This closes the back of a robot hand over its controller. It bears no grip, only handling. Datum: wrist axis and the arm's face; z to the fingers, y to the back, x across.

It starts at the neck, 44.5 mm across at z 20, and ends behind the knuckles between z 113 and 123. It meets the edge of the palm side at y 1.9, where the hand runs from x -21 to 21 at the neck and from -38 to 40 above z 76. Inside, the board's plugs reach y 18.2 between z 29 and 85. The back may reach y 25.

To hold on to, the frame has M2 threads in its face at y 13.5, at (x, z) = (-16.5, 97.5), (19.7, 94) and (±23.5, 37.5). The knuckle rim has screw holes open from the palm side at (2, 115), face y 6.5, and (36.4, 102.8), face y 1.9.

Dealers open it for repairs. Quantity: 1,000 a year.

A large, doubly curved shell with bosses is slow to mill, and 1,000 a year pay for a simple mould. PC-ABS takes handling knocks. The wall is 1.5 mm, and the outside reaches y 22.4, which clears the plugs.

All bosses and wells lie along y, the way the mould opens, and the sides lean 1.5°, so no slides are needed.

Four bosses stand on the frame's face. Each has a well 4.4 mm wide, with 1.3 mm of plastic under the screw's flat-bearing head. At the upper edge, a boss and a corner block take thread-forming screws from the palm side, in cored holes of about 1.8 and 1.3 mm. They hold the two places where the frame gives no thread.

The edge stops at y 2.1, a gap of 0.2 mm to the palm side, and the lower end stays 0.2 mm off the neck.

The model, in CadQuery:

```python
"""Back cover."""

import math
import cadquery as cq

BACK = cq.Vector(0, 1, 0)
CLEAR = {1.6: 1.8, 2: 2.2, 2.5: 2.7, 3: 3.4, 4: 4.5}
SEAM_Y, SEAM_GAP = 2, 0.1
PALM_ROWS = [(*row, SEAM_Y) for row in [
    (19, -21.3, 21.3, -22.3, 22.3, (2, 2)), (23, -25.6, 25.9, -22, 22.4, (2.05, 2.05)), (28, -29.3, 29.6, -21.5, 22.4, (2.2, 2.2)), (35, -32.5, 32.8, -20.5, 22.3, (2.4, 2.4)),
    (45, -35, 35.2, -19.3, 22.4, (2.7, 2.8)), (60, -37, 37.9, -18.2, 22.2, (2.75, 3.4)), (76, -38.2, 39.5, -17.6, 22, (2.75, 3.7)), (90, -38.5, 40, -17.2, 21.2, (2.8, 3.7)),
    (104, -38.2, 40.2, -16, 19, (3, 3.5)), (116, -37.6, 40.2, -15, 16.6, (3.3, 3.4)), (126, -37, 40, -14, 14.8, (3.4, 3.4))]]
BACK_T = 1.5
BACK_TOP = [(-42, 116), (-26, 121), (-8, 123), (11, 120.5), (29, 116), (44, 113.5)]
COVER_GAP = 0.2
RIM_TOOTH = (2, 115)
RIM_PAD = (36.4, 102.8)
FRAME_Y = 6.5
FRAME_BACK = 13.5
WELL_Y = FRAME_BACK + 1.3  # floor of the back cover's screw wells
BACK_SCREWS = [(-16.5, 97.5), (19.7, 94), (-23.5, 37.5), (23.5, 37.5)]
WRIST_Z = 20


def section(z, x0, x1, y0, y1, n, mid, slope):
    """The outline across Z at z: x0 to x1 wide at depth mid, y0 to y1 deep. n: 2 an ellipse, 3 full, 6 nearly square; (back, front). Both halves lean in from mid by slope, the draft."""
    x, half, edges = (x0 + x1) / 2, (x1 - x0) / 2, []
    for high, power in zip((y1 - mid, y0 - mid), n):
        lean = min(slope * abs(high), 0.6 * half)
        turns = [k * math.pi / 400 for k in range(401)]
        rise = [abs(math.sin(t)) ** (2 / power) if 0 < k < 400 else 0 for k, t in enumerate(turns)]
        fine = [cq.Vector(x + (half - lean * r) * math.copysign(abs(math.cos(t)) ** (2 / power), math.cos(t)), mid + high * r, z) for t, r in zip(turns, rise)]
        run = [0]
        for a, b in zip(fine, fine[1:]):
            run.append(run[-1] + (b - a).Length)
        points = [fine[0]]
        for k in range(1, 12):
            s = run[-1] * k / 12
            i = max(j for j, d in enumerate(run) if d <= s)
            points.append(fine[i] + (fine[i + 1] - fine[i]) * ((s - run[i]) / (run[i + 1] - run[i])))
        points.append(fine[-1])
        ways = [cq.Vector(-lean, way * high, 0).normalized() * (run[-1] / 12) for way in (1, -1)]
        edges.append(cq.Edge.makeSpline(points, ways, parameters=list(range(13)), scale=False))
    return cq.Wire.assembleEdges(edges)


def between(rows, steps, stations):
    """Rows of numbers at stations along the steps, on curves that pass through the given ones and never overshoot them."""
    rates = [[(v - u) / h for u, v in zip(a, b)] for a, b, h in zip(rows, rows[1:], steps)]
    slopes = [rates[0], *([2 * p * q / (p + q) if p * q > 0 else 0 for p, q in zip(a, b)] for a, b in zip(rates, rates[1:])), rates[-1]]
    out = []
    for s in stations:
        k = 0
        while k < len(steps) - 1 and s > steps[k]:
            s, k = s - steps[k], k + 1
        t, h = s / steps[k], steps[k]
        out.append([(1 + 2 * t) * (1 - t) ** 2 * a + t * (1 - t) ** 2 * h * p + t * t * (3 - 2 * t) * b + t * t * (t - 1) * h * q for a, b, p, q in zip(rows[k], rows[k + 1], slopes[k], slopes[k + 1])])
    return out


def even(rows, steps, count):
    return between(rows, steps, [i * sum(steps) / (count - 1) for i in range(count)])


def body(rows, wall=0, draft=1.5, count=20):
    """A smooth solid along z through rows (z, x0, x1, front, back, fullness, widest y). With wall: what lies that far inside it."""
    inset = []
    for k, r in enumerate(rows):
        a, b = rows[max(k - 1, 0)], rows[min(k + 1, len(rows) - 1)]
        sides = [r[i] + wall * math.hypot(1, (b[i] - a[i]) / (b[0] - a[0])) * (1 if i % 2 else -1) for i in range(1, 5)]
        inset.append((r[0], *sides, *r[5], r[6]))
    steps = [math.hypot(b[0] - a[0], max(abs(v - u) for u, v in zip(a[1:5], b[1:5]))) for a, b in zip(inset, inset[1:])]
    slope = math.tan(math.radians(draft))
    return cq.Solid.makeLoft([section(*r[:5], r[5:7], r[7], slope) for r in even(inset, steps, count)])


def palm_body(wall):
    return body(PALM_ROWS, wall, count=24)


def peg(at, y0, y1, d0, d1):
    """A drafted boss or core pin along y."""
    return cq.Solid.makeCone(d0 / 2, d1 / 2, y1 - y0, cq.Vector(at[0], y0, at[1]), BACK)


def back_zone():
    y0 = SEAM_Y + SEAM_GAP
    return (
        cq.Workplane("XZ", origin=(0, y0, 0))
        .spline(BACK_TOP)
        .lineTo(BACK_TOP[-1][0], WRIST_Z + COVER_GAP)
        .lineTo(BACK_TOP[0][0], WRIST_Z + COVER_GAP)
        .close()
        .extrude(-(30 - y0))
    )


def back_bosses():
    (x, z), face = RIM_PAD, SEAM_Y + SEAM_GAP
    ends = [
        cq.Sketch().rect(45 - x + half, 2 * half).vertices().fillet(1.2).moved(cq.Location(cq.Vector((x - half + 45) / 2, z, -y)))
        for y, half in ((face, 1.65), (25, 1.9))
    ]
    corner = cq.Workplane("XZ").placeSketch(*ends).loft().val()
    return [*(peg(at, FRAME_BACK, 25, 6.6, 7) for at in BACK_SCREWS), peg(RIM_TOOTH, FRAME_Y, 25, 4.4, 5), corner]


def back_wells():
    return [*(peg(at, WELL_Y, 26, 4.4, 4.8) for at in BACK_SCREWS), *(peg(at, FRAME_BACK, WELL_Y, CLEAR[2], CLEAR[2] + 0.05) for at in BACK_SCREWS)]


def back_pins():
    return [peg(RIM_TOOTH, FRAME_Y - 1, 15.2, 1.9, 1.66), peg(RIM_PAD, SEAM_Y - 1, 9.5, 1.4, 1.22)]


mid_wall = palm_body(BACK_T / 2)
bosses = cq.Workplane("XY").newObject([boss.intersect(mid_wall) for boss in back_bosses()])
holes = cq.Workplane("XY").newObject(back_wells() + back_pins())

cover = (
    cq.Workplane(obj=palm_body(0))
    .intersect(back_zone())
    .cut(cq.Workplane(obj=palm_body(BACK_T)))
    .union(bosses)
    .cut(holes)
)

result = cover
```
